Owners of a camera drone add a receiver and other light electronics of their own choice. They need a level to put them on, above the flight controller.

- Four M3 standoffs carry it from below, on a 45 mm square about its centre; four more stand on it and carry a smaller plate above.
- 20 mm is free on each side of it.
- Devices are held with straps 20 mm wide, in whatever direction suits them.
- Cables must pass up and down near the middle.
- It may not reach past the 160 mm hub plate below.
- Light, and safe against shorts under bare boards.
- Outdoor use, 3,000 a year.

Nobody knows which devices will go here, so the deck offers many slots and no fixed mounts. I use 1.5 mm phenolic laminate. It insulates, and drilling and routing need no die at this volume.

The disc is 108 mm across. Four curved slots on a 43 mm radius, 6 mm wide and 30° long, take a 20 mm strap in two directions across the deck, at right angles, so a device can be strapped lengthways or across. They leave 8 mm of rim outside them and 37 mm between neighbours.

The curved slots are in line with the straight slots, so that straps run midway between the standoffs, with 38 mm free. Six curved slots would offer three directions, but only one would work. On the other two, a standoff would stand 8.2 mm to either side of the strap's centre line, and these 6 mm hexagons would leave only about 10 mm between them for a 20 mm strap.

Four straight slots, 28 x 8 mm, lie 22.5 mm from the centre. They take straps for small devices and pass cables, as does the 11 mm centre hole. The standoff holes are 3.2 mm and lie between the two rings of slots, with more than 6 mm of material on every side, so the standoffs clamp on sound laminate.

CAD program (CadQuery, mm):

```python
"""Deck."""

import math

import cadquery as cq

PLATE_T = 1.5
M3_HOLE = 3.2
BOARD_PITCH = 45  # the 45 mm M3 square of the deck's standoffs
DECK_D, DECK_BORE = 108, 11
DECK_SLOT, DECK_SLOT_R = (28, 8), 22.5
STRAP_SLOTS, STRAP_SLOT_R, STRAP_SLOT_W, STRAP_SLOT_ARC = 4, 43, 6, 30  # four, so that straps pass between the standoffs

deck = (
    cq.Workplane("XY")
    .circle(DECK_D / 2)
    .circle(DECK_BORE / 2)
    .polarArray(DECK_SLOT_R, 0, 360, 4)
    .slot2D(*DECK_SLOT, angle=90)
    .rarray(BOARD_PITCH, BOARD_PITCH, 2, 2)
    .circle(M3_HOLE / 2)
    .extrude(PLATE_T)
)

# one strap slot, centred on +y, with round ends
half_arc = math.radians(STRAP_SLOT_ARC / 2)
sin_a, cos_a = math.sin(half_arc), math.cos(half_arc)
r_in, r_out = STRAP_SLOT_R - STRAP_SLOT_W / 2, STRAP_SLOT_R + STRAP_SLOT_W / 2
end_x = STRAP_SLOT_R * sin_a + STRAP_SLOT_W / 2 * cos_a
end_y = STRAP_SLOT_R * cos_a - STRAP_SLOT_W / 2 * sin_a

strap_slot = (
    cq.Workplane("XY")
    .moveTo(-r_out * sin_a, r_out * cos_a)
    .threePointArc((0, r_out), (r_out * sin_a, r_out * cos_a))
    .threePointArc((end_x, end_y), (r_in * sin_a, r_in * cos_a))
    .threePointArc((0, r_in), (-r_in * sin_a, r_in * cos_a))
    .threePointArc((-end_x, end_y), (-r_out * sin_a, r_out * cos_a))
    .close()
    .extrude(PLATE_T)
)

for i in range(STRAP_SLOTS):
    deck = deck.cut(strap_slot.rotate((0, 0, 0), (0, 0, 1), i * 360 / STRAP_SLOTS))

result = deck
```
